- Cushions three batteries against the inside of a robot's rear door and holds them on sprung contacts at their far end.
- Datum: the door's flat inner face, y from its middle, z above the floor, in mm.
- Flat area: y ±100. Handle screw heads stand at y ±57, z 133.
- Batteries: 65 wide, 68.6 apart, cases from z 85.5 to 179.5, ending 3.9 from the door. They can shift 1 forward on the contacts.
- A pull tab, 20 wide and 0.25 thick, hangs down the middle of each battery's rear end from its top to z 140.
- A painted metal brace stands 8 out from the door, from z 182 up.
- A battery put in backward has live tabs above its case, 8 in from the end. They mustn't touch the brace.
- Push: 72 N in all at 1 g, plus the contacts' springs.
- Indoors, 5 to 40 °C; 400 a year.

The gap sets the thickness. Behind the batteries are 3.9 mm, and a pull tab takes 0.25 mm of them. A 4 mm pad fills the rest and pushes the batteries about 0.35 mm forward on their sprung contacts. It also stops a battery that is put in backward while its tabs are 12 mm from the door, 4 mm short of the brace.

For that the pad must not give much, so it is solid neoprene of 70 Shore A and not foam. It measures 190 x 24 mm. The batteries cover about 183 x 24 mm of it but bear on it through their pull tabs, on 3 x 20 x 24 mm, so 72 N makes 0.05 MPa, which is still little.

It sits from z 155 to 179, high on the cases and 3 mm under the brace, well above the handle's screws. A steel rule die cuts it from self-adhesive sheet, with corners of 2 mm radius. It is then simply stuck on.

The part in build123d (millimetres):

```python
"""Door pad, drawn flat. The origin is the middle of its glued face, at y 0 and z 167 on the door.
Here x runs along the door's y, y runs down the door, and z points from the door to the batteries."""

from math import radians, sin, tan
from build123d import *

DOOR_PAD_T = 4


def outline(*corners):
    """A face from corners (x, y) or (x, y, radius)."""
    points, ends = [Vector(*c[:2]) for c in corners], []
    for i, c in enumerate(corners):
        p, r = points[i], c[2] if len(c) > 2 else 0
        a, b = (points[i - 1] - p).normalized(), (points[(i + 1) % len(points)] - p).normalized()
        half = radians(a.get_angle(b)) / 2
        ends.append((p + a * (r / tan(half)), p + (a + b).normalized() * (r / sin(half) - r), p + b * (r / tan(half))) if r else (p,))
    edges = []
    for this, after in zip(ends, ends[1:] + ends[:1]):
        if len(this) == 3:
            edges.append(Edge.make_three_point_arc(*this))
        if (after[0] - this[-1]).length > 1e-6:
            edges.append(Edge.make_line(this[-1], after[0]))
    face = Face(Wire(edges))
    return face if face.normal_at().Z > 0 else -face


def rect(x0, x1, y0, y1, r=0):
    return outline((x0, y0, r), (x1, y0, r), (x1, y1, r), (x0, y1, r))


def around(x, y, w, h, r=0):
    return rect(x - w / 2, x + w / 2, y - h / 2, y + h / 2, r)


def pad(axis, faces, start, end, mode=Mode.ADD):
    """Extrudes faces along "x" (drawn in y, z), "y" (in x, z), "z" (in x, y) or a plane's normal."""
    plane = {"x": Plane.YZ, "y": Plane.XZ, "z": Plane.XY}[axis] if isinstance(axis, str) else axis
    low, high = sorted((-start, -end) if isinstance(axis, str) and axis == "y" else (start, end))
    faces = [f for shape in (faces if isinstance(faces, list) else [faces]) for f in shape.faces()]
    extrude([f.moved(plane.offset(low).location) for f in faces], high - low, dir=plane.z_dir, mode=mode)


with BuildPart() as strip:
    pad("z", around(0, 0, 190, 24, 2), 0, DOOR_PAD_T)

result = strip.part
```
